A timing belt 40 mm wide must not walk off its pulley, so a guide ring is needed at each end of the teeth, 4,000 rings a year. Each ring sits on a shoulder 73.5 mm in diameter and 2.5 mm long, against the end face of the teeth, which measure 90.3 mm over their tips; the belt's back stands about 2.5 mm above those tips. A fixed plate lies 4.5 mm outside that end face, the pulley turns at up to 200 rpm both ways, and the belt's edge only brushes the ring, in dust and splashed coolant.

The load is only a brushing belt edge, so 1.5 mm DC01 sheet is enough, blanked and dished in a press. That thickness leaves 1 mm of the shoulder standing, which can be staked over the ring.

- The hole is 73.7 mm, 0.2 mm over the shoulder, so the ring drops on.
- The ring is flat out to 88 mm, where it bears on the end of the teeth. It then flares outward by 10 degrees to 96 mm, so a wandering belt meets a slope and not a sharp edge.
- The rim stands 2.85 mm above the tooth tips, just over the belt's back.
- With the flare the ring takes 2.2 mm of the 4.5 mm before the plate.

The bend is rounded, and the blanks are tumbled to take off burrs that would cut the belt. Then they are blackened.

The part in build123d (millimetres):

```python
"""Pulley flange."""

import math
from build123d import *

PULLEY_SHOULDER_D = 73.5
RIM_D, RIM_T, RIM_FLAT_D, RIM_FLARE, RIM_PLAY = 96, 1.5, 88, 10, 0.2
RIM_RISE = (RIM_D - RIM_FLAT_D) / 2 * math.tan(math.radians(RIM_FLARE))

face = [((PULLEY_SHOULDER_D + RIM_PLAY) / 2, 0), (RIM_FLAT_D / 2, 0), (RIM_D / 2, RIM_RISE)]
with BuildPart() as flange:
    with BuildSketch(Plane.XZ) as section:
        Polygon(*face, *[(r, z + RIM_T) for r, z in face[::-1]], align=None)
        fillet(section.vertices().group_by(Axis.X)[1], 4 * RIM_T)
    revolve(axis=Axis.Z)

result = flange.part
```
